Seal the slit of a rodless air cylinder from inside. The slit is 3 mm wide and the barrel 231 mm long. The seal lies on a flat in the 20 mm bore, 5.1 mm wide, under pressure of 0.8 MPa with peaks of 1.9 MPa. Magnet strips beside the slit must be able to hold it up when there is no air.

Wherever the piston stands, it bows the seal 3.7 mm off its seat, at a 40 mm radius. Two rubber piston lips slide over the seal's lower face and edges, and must not leak there. At each end it hooks on a 2 mm pin; the pins stand 3.7 mm beyond the barrel's ends, and the bow adds about 0.7 mm to the way between them. A block then clamps it, in a pocket that ends 15.2 mm beyond the barrel. We build 3,000 cylinders a year.

The seal must bend, span the slit and follow a magnet, so it is a band of hardened 420 stainless, 0.15 mm thick. Bending costs 200,000 x 0.15 / (2 x 40) = 375 MPa, and twice the thickness would double that. Across the slit, the pressure peak gives 1.9 x 3² / 8 x 6 / 0.15² = 570 MPa, which calls for spring-hard strip.

It is 5 mm wide: 0.1 mm of play on the seat and 1 mm of overlap on each side of the slit.

A square edge would hold the rubber lips off the bore. Both edges are therefore ground on the bore's side, over 0.5 mm of width, down to 0.04 mm.

The band is cropped from slit strip and pierced with a 2.1 mm hole near each end for the pins. As laid it is 256 mm long, so it runs on under the clamp blocks. Its corners are clipped so that they don't catch on the seals in assembly.

The part in OpenSCAD (millimetres):

```openscad
// Inner band. Its holes hook on the band pins.
//
// It is drawn bowed, as it lies in the cylinder, and is flat when free. X = 0 is the middle of the bow, and the barrel's middle
// is at X = 2.7. Z = 0 is the bore's axis, with the slit toward +Z.

$fn = 360;

BORE = 20;
SLIDER_X = -2.7;
BARREL_L = 231;
SEAT_Z = 9.7;
BAND_T = 0.15;
BAND_L = 256;
BAND_CORNER = 1.2;
INNER_W = 5;
// the inner band's edges run out into the bore, so that the seals close over them
BAND_EDGE = 0.04;
BAND_BEVEL = 0.5;
INNER_Z = SEAT_Z - BAND_T;
BOW_RISE = -3.7;
BOW_FLAT = 14;
BOW_RADIUS = 40;
BOW_ANGLE = 15;
BLOCK_X = 1.2;
BLOCK_SET = -0.5;
PLATE_L = 6;
ANCHOR_HOLE = 2.1;
ANCHOR_X = BLOCK_X + PLATE_L / 2;

// Length of the straight between a bow's two arcs.
bow_slope = (abs(BOW_RISE) - 2 * BOW_RADIUS * (1 - cos(BOW_ANGLE))) / sin(BOW_ANGLE);

hole_x = ANCHOR_X + BLOCK_SET;

function arc(turn) = [sin(turn), 1 - cos(turn)];

// Side view of the bow's +X half, lift above the underside of the band.
function half_bow(lift) =
    let (
        steps = ceil($fn * BOW_ANGLE / 360),
        crown = BOW_RADIUS - lift,
        foot = BOW_RADIUS + lift,
        a = [BOW_FLAT, INNER_Z + BOW_RISE + lift],
        b = a + crown * arc(BOW_ANGLE),
        c = b + bow_slope * [cos(BOW_ANGLE), sin(BOW_ANGLE)],
        d = c + foot * arc(BOW_ANGLE)
    )
    [
        for (i = [0 : steps]) a + crown * arc(i * BOW_ANGLE / steps),
        for (i = [steps : -1 : 0]) d - foot * arc(i * BOW_ANGLE / steps)
    ];

// The whole line, from the band's -X end to its +X end.
function band_line(lift) =
    let (half = half_bow(lift), n = len(half))
    [
        [-BAND_L / 2 - SLIDER_X, INNER_Z + lift],
        for (i = [n - 1 : -1 : 0]) [-half[i][0], half[i][1]],
        for (p = half) p,
        [BAND_L / 2 - SLIDER_X, INNER_Z + lift]
    ];

module strip(width) {
    // cross-section: [y, lift], with both lower edges bevelled
    section = [
        [-width / 2 + BAND_BEVEL, 0],
        [width / 2 - BAND_BEVEL, 0],
        [width / 2, BAND_T - BAND_EDGE],
        [width / 2, BAND_T],
        [-width / 2, BAND_T],
        [-width / 2, BAND_T - BAND_EDGE]
    ];
    n = len(section);
    m = len(band_line(0));
    polyhedron(
        points = [for (s = section) for (p = band_line(s[1])) [p[0], s[0], p[1]]],
        faces = [
            [for (k = [0 : n - 1]) k * m],
            [for (k = [n - 1 : -1 : 0]) k * m + m - 1],
            for (k = [0 : n - 1]) let (next = (k + 1) % n)
                for (i = [0 : m - 2])
                    [k * m + i, k * m + i + 1, next * m + i + 1, next * m + i]
        ],
        convexity = 6
    );
}

difference() {
    strip(INNER_W);

    // a hole at each end, and clipped corners that don't catch on the seals
    translate([-SLIDER_X, 0, 0])
        linear_extrude(BORE)
            for (end = [1, -1]) {
                translate([end * (BARREL_L / 2 + hole_x), 0])
                    circle(ANCHOR_HOLE / 2);
                for (side = [1, -1])
                    translate([end * BAND_L / 2, side * INNER_W / 2])
                        circle(BAND_CORNER, $fn = 4);
            }
}
```
